A laboratory chiller has a moulded control panel that leans back 10° and also serves as the front carrying hold; this part ties the panel to two upright gussets whose inner faces are 187 mm apart. Measured up the slope from the middle of the panel's lower edge, the panel's four bosses stand 80 mm to either side at 30 and 152 mm and end 33 mm behind its face, and the gussets have 4 mm holes at 35 and 105 mm, 11 mm behind the boss ends. Lifting puts 172 N on the panel, the hand hold's roof reaches up to 14 mm, and the leads of a circuit board must pass to the rear from plugs between 51 and 60 mm up, spread 72 mm to either side; 2,500 are needed a year.

The part has to join four bosses on a leaning plane to two upright side plates. One channel does both: its web lies on the boss ends, and its two flanges lie against the gussets. I cut it by laser from 1.5 mm galvanised sheet and fold it twice, which needs no tool of its own.

The web is 187 mm wide, so the flanges meet the gussets without packing. It runs from 16 to 160 mm up the slope, which clears the hand hold and leaves nearly 6 mm of sheet above the upper boss holes. The flanges are 19 mm deep and run the full height, because the top 55 mm stands free above the upper gusset screws and must not give when keys are pressed.

Lifting puts 172 / 4 = 43 N straight up on each gusset screw. A hand at the panel's face also pulls 53 mm ahead of the middle of these screws, and as they stand 70 mm apart on each side, that adds 172 x 53 / (2 x 70) = 65 N to each, nearly square to the first. Together that makes about 84 N on each lower screw, or 84 / (3.5 x 1.5) = 16 N/mm² on the sheet, which is little for steel. The flanges have 2.7 mm pilot holes, so 3.5 mm screws go in from the sides without nuts. A window of 160 x 24 mm with round corners lets the plugs and their leads through.

The part in CadQuery (millimetres):

```python
"""Panel carrier."""

import cadquery as cq

T = 1.5
BEND_R = 1.5
WAIST_X = 95
BULKHEAD = 33
CARRIER, BOSS_X, BOSS_ROWS = (16, 160, 19), 80, (30, 152)  # its foot, top and flanges; the bezel's bosses
PILOT = 2.7
SIDES = (-1, 1)
BEZEL_SCREWS = [(s * BOSS_X, y) for s in SIDES for y in BOSS_ROWS]
CARRIER_SCREWS = [(y, -BULKHEAD - 11) for y in (35, 105)]


x, (foot, top, flange) = WAIST_X - T, CARRIER

# bent sheet, with a flange down each side
inside = (
    cq.Workplane("XY", origin=(0, foot, -BULKHEAD - flange))
    .box(2 * (x - T), top - foot, flange - T, centered=(True, False, False))
    .edges("|Y and >Z")
    .fillet(BEND_R)
)
carrier = (
    cq.Workplane("XY", origin=(0, foot, -BULKHEAD - flange))
    .box(2 * x, top - foot, flange, centered=(True, False, False))
    .edges("|Y and >Z")
    .fillet(BEND_R + T)
    .cut(inside)
)

# way to the board's plugs
left, bottom, right, top_edge = -80, 42, 80, 66
plugs = (
    cq.Workplane("XY", origin=((left + right) / 2, (bottom + top_edge) / 2, -BULKHEAD))
    .rect(right - left, top_edge - bottom)
    .extrude(-T)
    .edges("|Z")
    .fillet(6)
)

bezel_holes = (
    cq.Workplane("XY", origin=(0, 0, -BULKHEAD))
    .pushPoints(BEZEL_SCREWS)
    .circle(4.5 / 2)
    .extrude(-T)
)
carrier_holes = (
    cq.Workplane("YZ")
    .pushPoints(CARRIER_SCREWS)
    .circle(PILOT / 2)
    .extrude(WAIST_X, both=True)
)

result = carrier.cut(plugs).cut(bezel_holes).cut(carrier_holes)
```
